A robot's leads pass up through the hollow shaft of its swivel motor. The shaft spins at up to 5,000 rpm, so something must stand between it and the leads.

- Datum: the swivel plate's upper face, on the vertical axis; heights upward.
- The part is held in the swivel plate, in a 20.1 mm bore from 0 to −15 mm, and turns slowly with it.
- Below, the shaft has a 22 mm bore and ends at −139 mm. A fixed bush with a rounded mouth guides the leads from there.
- The leads make a bundle 15 mm across. They are threaded one by one, with their plugs on.
- A shrink sleeve needs at least 6 mm of free end above the plate.
- It must never touch the shaft.
- 100 a year.

The gap between leads and spinning shaft is small, so the wall must be thin yet stiff. A 20 × 1 mm tube of 304 leaves an 18 mm bore for the 15 mm bundle, and 1 mm all round to the shaft.

It is held only at the top, with 124 mm hanging free. Pushing its end against the shaft would take 3 × 193,000 × 2,700/124³ = 820 N per millimetre, far more than leads can exert. A plastic tube of this size would give way about a hundred times more easily.

The bore's 0.1 mm of play matters more. It would let the tube tilt, and its lower end stray by 0.05 + 124 × 0.1/15 = 0.88 mm, nearly the whole gap. So the tube is bonded in a jig that holds it true to the swivel plate's axis until the bond has set.

The tube is 146 mm long: 7 above the plate for the sleeve, 15 bonded in the bore, and the rest down to the shaft's end, so that no lead meets the spinning shaft.

Precision tube needs only sawing to length. Its ends are rounded by hand, since the leads are pulled past them.

CAD program (CadQuery, mm):

```python
"""Cable tube 32. z = 0 is its lower end, 139 mm below the swivel plate's upper face; z points up."""

import cadquery as cq

REDUCER_LENGTH = 57
BEARING_W = 7
BEARING_LIP = 2.5
END_GAP = 0.5
TURN_GAP = 2
CAP_DEPTH = 1.5
stack, turns, brake, encoder = 18, 6, 13, 8.5

stack_front = -BEARING_W - TURN_GAP - turns
stack_back = stack_front - stack
floor = stack_back - turns - TURN_GAP                # inside of the housing's rear wall
back = floor - BEARING_W - BEARING_LIP
end = back - brake - encoder
shaft_end = end + CAP_DEPTH + END_GAP

d, wall = 20, 1                                      # diameter, wall
TUBE_UP = 7
SWIVEL_T = 12
cable_tube_length = REDUCER_LENGTH - shaft_end + SWIVEL_T + TUBE_UP

result = (
    cq.Workplane("XY")
    .circle(d / 2)
    .circle(d / 2 - wall)
    .extrude(cable_tube_length)
)
```
